The lid of a pool robot is held at its front by a rocking latch. A wet thumb opens it, pressing the lid down closes it, and pulling on the lid must never open it.

Everything is measured from the axis of the 4 mm steel pin that it rocks on (y to the rear, z up). The pin sits in a bracket whose ears are 49.4 mm apart inside, with a flat floor 6 mm below the axis. A coil spring of 7.6 mm, wire 0.8, stands at y 14 from 7.5 mm below the axis. It is 27 mm long when free and gives 1.3 N/mm. The lid has a slot 61 mm wide, from y 1.5 to 29.7. The floor round it is 3 mm thick with its top at z 13.5, and the latch has to hold down its front edge.

Opening takes 30 degrees, with firm stops at both ends. Chlorine and sun; 1,000 a year.

A pull on the lid must not turn the latch, so the catch lies right above the pin. The nose reaches from y -3 to the slot's edge at 1.5, a hold of 4.5 mm, and the lid's force passes almost through the axis.

To close by pressing, the two cheeks run down to the nose in one sloping plane. It leans back 8 mm over 28 mm of height, and the lid's edge rides down it and pushes the latch back. Between the cheeks is a thumb plate up to z 41.5. Fully open, the spring asks about 7 N there.

The spring presses under the tail at y 14, located by a small peg. Two lugs go down between the bracket's ears. Their toes and heels land on its floor and stop the swing at 0 and 30 degrees.

It is moulded in acetal, which slides well on steel. It has to be a black, UV-stabilised copolymer, as plain acetal turns brittle in the sun. Chlorine attacks acetal too, but at a pool's few milligrams a litre only slowly. A slide forms the lugs' toes, and the 4.2 mm pin holes are drilled afterwards, in line.

The part in CadQuery (millimetres):

```python
"""Latch. A thumb plate between two cheeks. These run down to the nose in one plane, on which the lid cams the latch back."""

import math
import cadquery as cq

SIDES = (-1, 1)
DRAFT = 1
RIB_DRAFT = 0.5
ON_TOP, UNDER = (0, 0, 1), (0, 0, -1)
LATCH_PAD = 7.5
LATCH_X = 29.5
LATCH_NOSE = -3
LATCH_TAIL = 22
LATCH_TOP = 41.5
LATCH_THUMB = 5
LATCH_FLOOR, LATCH_WALL, LATCH_SWING = 13.7, 3.2, 30
LATCH_SPRING_Y = 14
LATCH_SPRING_D = 7.6
LATCH_SPRING_WIRE = 0.8
BRACKET_T = 1.52
LUG_X, LUG_NECK, LUG_HEEL, LUG_BACK, LUG_SOLE = 22, 2.2, 8, 12, LATCH_PAD - BRACKET_T - 0.02
LATCH_HOLE_D = 4.2


def lean(height, angle=DRAFT):
    return abs(height) * math.tan(math.radians(angle))


def peg(at, d, length, way=ON_TOP, draft=RIB_DRAFT):
    """A round boss or hole, d across at its root and narrowing by its draft."""
    cone = cq.Solid.makeCone(d / 2, d / 2 - lean(length, draft), length, cq.Vector(*at), cq.Vector(*way))
    return cq.Workplane(obj=cone)


def rocker(half_width, nose, drilled):
    """A plate on two lugs, whose toe and heel stop on the bracket, and a peg for the spring."""
    deck = LATCH_FLOOR + LATCH_WALL
    knuckle = lean(LUG_SOLE, LATCH_SWING / 2)
    half, full = math.radians(LATCH_SWING / 2), math.radians(LATCH_SWING)
    # the sole rolls round the pivot from toe to heel
    lug = (
        cq.Workplane("YZ")
        .moveTo(-5.4, -LUG_SOLE)
        .lineTo(0, -LUG_SOLE)
        .threePointArc(
            (LUG_SOLE * math.sin(half), -LUG_SOLE * math.cos(half)),
            (LUG_SOLE * math.sin(full), -LUG_SOLE * math.cos(full)),
        )
        .lineTo(LUG_HEEL, lean(LUG_HEEL - knuckle, LATCH_SWING) - LUG_SOLE)
        .lineTo(LUG_BACK, deck)
        .lineTo(LUG_NECK + 0.2, deck)
        .lineTo(LUG_NECK, 9)
        .lineTo(-4.6, 3)
        .close()
        .extrude(LATCH_X, both=True)
    )
    plate = (
        cq.Workplane("XY", origin=(0, (nose + LATCH_TAIL) / 2, LATCH_FLOOR))
        .placeSketch(cq.Sketch().rect(2 * half_width, LATCH_TAIL - nose).vertices().fillet(1.5))
        .extrude(LATCH_WALL, taper=DRAFT)
    )
    latch = plate
    tip = LATCH_WALL / 2 - lean(deck + LATCH_PAD, RIB_DRAFT)
    for s in SIDES:
        rib = (
            cq.Workplane("XZ", origin=(s * LUG_X, 0, 0))
            .polyline([(-tip, -LATCH_PAD), (tip, -LATCH_PAD), (LATCH_WALL / 2, deck), (-LATCH_WALL / 2, deck)])
            .close()
            .extrude(LUG_BACK + 1, both=True)
        )
        latch = latch.union(rib.intersect(lug))
    latch = latch.union(
        peg((0, LATCH_SPRING_Y, LATCH_FLOOR), LATCH_SPRING_D - 2 * LATCH_SPRING_WIRE - 1.2, 3, UNDER, 5)
    )
    if drilled:
        latch = latch.cut(cq.Workplane("YZ").circle(LATCH_HOLE_D / 2).extrude(LATCH_X, both=True))
    return latch


drilled = True

deck = LATCH_FLOOR + LATCH_WALL
top_x = LATCH_X - lean(LATCH_TOP - LATCH_FLOOR)
flanks = (
    cq.Workplane("XZ")
    .polyline([(-LATCH_X, LATCH_FLOOR), (LATCH_X, LATCH_FLOOR), (top_x, LATCH_TOP), (-top_x, LATCH_TOP)])
    .close()
    .extrude(LATCH_TAIL, both=True)
)
paddle = (
    cq.Workplane("YZ")
    .polyline([
        (LATCH_NOSE, LATCH_FLOOR),
        (LATCH_THUMB + 5 + lean(LATCH_WALL), LATCH_FLOOR),
        (LATCH_THUMB + 5 - lean(LATCH_TOP - deck), LATCH_TOP),
        (LATCH_THUMB, LATCH_TOP),
    ])
    .close()
    .extrude(LATCH_X + 1, both=True)
    .intersect(flanks)
    .edges()
    .filter(lambda e: e.Center().z > deck and (e.Center().y < LATCH_THUMB + 3 or e.Center().z > LATCH_TOP - 1))
    .fillet(1.2)
)

# the hollow between the cheeks, drawn from above with x along Y
front, back = LATCH_NOSE - 8, LATCH_THUMB + 1.8
hollow = (
    cq.Workplane("YX", origin=(0, (front + back) / 2, LATCH_TOP + 1))
    .placeSketch(cq.Sketch().rect(back - front, 2 * (LATCH_X - LATCH_WALL)).vertices().fillet(3))
    .extrude(LATCH_TOP + 1 - deck, taper=DRAFT)
    .faces("<Z")
    .edges()
    .fillet(2)
)
paddle = paddle.cut(hollow)

latch = rocker(LATCH_X, LATCH_THUMB, drilled).union(paddle)
for s in SIDES:
    latch = latch.cut(peg((s * (LATCH_X - LATCH_WALL), LATCH_THUMB + 2.3, LATCH_FLOOR), 3.6, 2.6, draft=5))  # core out the corners

result = latch
```
